Needed: the flat part that spreads a 60 kg robot's weight over its sole. Left and right feet use the same one, 40 a year.

Origin under the ankle; x across, y toward the heel, mm.

- Above it stands the foot's beam: 44 wide from y = −112 to 27, then 12 wide to y = 68. Its M5 threads are at x = ±12, y = −99 and 12.
- Toe and heel covers come down round the edge and have M3 threads at (0, −141), (±31, −20) and (±24, 48). They reach from y = −164 to 82. Their outside half width is 43 at y = −134, 48 at −94, 42 at −12 and 35 at 56. Leave them a rim of at least 3.
- A rubber sole is glued over the whole underside, so nothing may stand out there.

The worst load is 584 N on the tip of the toes. Floors are indoors and dry.

All of it is flat, so a laser cuts the outline from 7075 sheet, and the holes are drilled and countersunk in a jig.

The plate fills the covers' outline and leaves them a rim of nearly 4 mm: 238 mm long, 87 mm wide at the ball of the foot, narrower at the heel. A larger plate gives a larger area to balance on.

Thickness follows from the toes, which stick out 48 mm ahead of the beam. The plate is 83 mm wide there, but the beam holds only the middle 44. If those 44 mm take all of the 584 N at the tip, a 4 mm plate sees 584 × 48 / (44 × 4² / 6) = 239 MPa. That is about half of what 7075 bears before it yields.

Four M5 screws hold the beam and five M3 the covers, all from below. Their countersunk heads finish flush, the M5 ones 2.9 mm deep, so the sole has a flat face to stick to. The outline is symmetrical, which lets one plate serve both feet.

The model, in CadQuery:

```python
"""Foot plate."""

import math
import cadquery as cq

CLEAR = {3: 3.4, 5: 5.5}  # ISO 273 medium
SUNK_HEAD = 2.24
SOLE_T = 3
FOOT_PLATE_T = 4


def path(corners, plane):
    """A closed line through corners (u, v, radius), each rounded by its radius."""
    points = [cq.Vector(*c[:2]) for c in corners]
    line = cq.Workplane(plane)
    for i, (p, c) in enumerate(zip(points, corners)):
        before, after = points[i - 1], points[(i + 1) % len(points)]
        a, b = (before - p).normalized(), (after - p).normalized()
        half = a.getAngle(b) / 2
        start, end = (p + way * (c[2] / math.tan(half)) for way in (a, b))
        middle = p + (a + b).normalized() * (c[2] / math.sin(half) - c[2])
        line = line.lineTo(start.x, start.y) if i else line.moveTo(start.x, start.y)
        line = line.threePointArc((middle.x, middle.y), (end.x, end.y))
    return line.close()


def both_sides(corners):
    """A half outline completed by its mirror image."""
    return (*corners, *((-c[0], *c[1:]) for c in reversed(corners)))


BEAM_SCREWS = [(x, y) for x in (-12, 12) for y in (-99, 12)]
SHOE_SCREWS = {"toe": [(0, -141), (-31, -20), (31, -20)],
               "heel": [(x, 48) for x in (-24, 24)]}
FOOT_PLAN = ((27, -160, 10), (39, -133, 40), (44, -94, 80), (35, 26, 200), (27, 78, 14))  # half of the foot plate

plate = path(both_sides(FOOT_PLAN), cq.Plane.XY(origin=(0, 0, SOLE_T))).extrude(FOOT_PLATE_T)

# clearance holes for ISO 10642 screws, countersunk from below
underside = cq.Workplane(cq.Plane(origin=(0, 0, SOLE_T), xDir=(-1, 0, 0), normal=(0, 0, -1)))
plate = (
    plate.copyWorkplane(underside)
    .pushPoints(BEAM_SCREWS)
    .cskHole(CLEAR[5], SUNK_HEAD * 5, 90)
    .copyWorkplane(underside)
    .pushPoints(SHOE_SCREWS["toe"] + SHOE_SCREWS["heel"])
    .cskHole(CLEAR[3], SUNK_HEAD * 3, 90)
)

result = plate
```
